Six spring clips hold a plastic cover on the aluminium gear case of a throttle, squeezing a rubber seal between them. Each is pushed on from the edge of the joint.

- The two rims together are 9.3 mm thick where the clip bears, 2.7 mm in from the edge.
- The cover's rim has a bead 0.3 mm high, 1.1 to 1.3 mm in from the edge, for the clip to snap behind.
- The bead slopes up from the cover's edge, and the gear case's outer edge is rounded to 0.6 mm, so that the clip can ride on.
- Ribs on the cover stand 14.9 mm apart, one each side of the clip.
- Force on the joint: at least 60 N a clip.
- No screws; fitted by a simple press tool.
- Road spray, vibration, -40 to 140 °C.
- 1,200,000 a year.

A C-shaped strip does this in one piece. Stainless spring steel 301 resists spray without a coating, and at this number it is pierced, blanked and formed straight from the coil.

The strip is 0.38 mm thick and 14.5 wide, which leaves 0.2 mm to each rib. The jaws are drawn 9.0 mm apart, 0.3 less than the rims. Before fitting, the main bends are closed 3.5 degrees further than drawn, so that the seated clip presses with about 75 N. To pass the bead, the jaws must open 0.3 mm wider than when seated.

Each end bends through 110 degrees, so the jaw leans inward, then flares back by 45. The flared lips lead the clip onto the rims, and the curve of this second bend is what bears. Inner radii are 1.52 mm, four thicknesses, so that hard strip does not crack. A 1.7 mm hole is pierced in each main bend.

The 60 N is to be measured on first samples; closing the bends slightly raises it.

CAD program (CadQuery, mm):

```python
"""Clip.

The origin is the middle of its back, halfway through the strip. On the seated clip
that is 0.69 mm outside the joint's edge, as the back stands 0.5 mm clear of the rims.
Z points out of the joint, and y runs through the thickness of the rims.
"""

from math import cos, radians, sin
import cadquery as cq

CLIP_W = 14.5
CLIP_T = 0.38
CLIP_R = 1.52
CLIP_SPAN = 9.3
CLIP_NOTCH = 1.7
CLIP_BENDS = (110, 45)
CLIP_LEG = 0.5
CLIP_GRIP = 0.3


def polar(r, angle, about=(0, 0)):
    return about[0] + r * cos(radians(angle)), about[1] + r * sin(radians(angle))


(bend, flare), r = CLIP_BENDS, CLIP_R + CLIP_T / 2
lean = radians(bend - 90)
waist = r * cos(lean) - CLIP_LEG * sin(lean) - r * (1 - cos(lean)) - CLIP_T / 2
back = (CLIP_SPAN - CLIP_GRIP) / 2 - waist

# Centres of the two bends, seen from the side
shoulder = (back, -r)
lip = polar(2 * r, 90 - bend, about=polar(CLIP_LEG, -bend, about=shoulder))

# Angles about the lip's centre where its bend starts and ends
start, end = 270 - bend, 270 - bend + flare
r_out = CLIP_R + CLIP_T

# From the middle of the clip's back to one lip
half = (
    cq.Workplane("YZ")
    .workplane(offset=-CLIP_W / 2)
    .moveTo(0, CLIP_T / 2)
    .lineTo(back, CLIP_T / 2)
    .threePointArc(polar(r_out, 90 - bend / 2, shoulder), polar(r_out, 90 - bend, shoulder))
    .lineTo(*polar(CLIP_R, start, lip))
    .threePointArc(polar(CLIP_R, (start + end) / 2, lip), polar(CLIP_R, end, lip))
    .lineTo(*polar(CLIP_LEG, flare - bend, about=polar(CLIP_R, end, lip)))
    .lineTo(*polar(CLIP_LEG, flare - bend, about=polar(r_out, end, lip)))
    .lineTo(*polar(r_out, end, lip))
    .threePointArc(polar(r_out, (start + end) / 2, lip), polar(r_out, start, lip))
    .lineTo(*polar(CLIP_R, 90 - bend, shoulder))
    .threePointArc(polar(CLIP_R, 90 - bend / 2, shoulder), (back, -CLIP_T / 2))
    .lineTo(0, -CLIP_T / 2)
    .close()
    .extrude(CLIP_W)
)

# Round hole through the middle of the shoulder
notch = (
    cq.Workplane(cq.Plane(origin=(0, back, -r), xDir=(1, 0, 0), normal=(0, *polar(1, 90 - bend / 2))))
    .circle(CLIP_NOTCH / 2)
    .extrude(2 * r)
)

result = half.cut(notch).mirror("XZ", union=True)
```
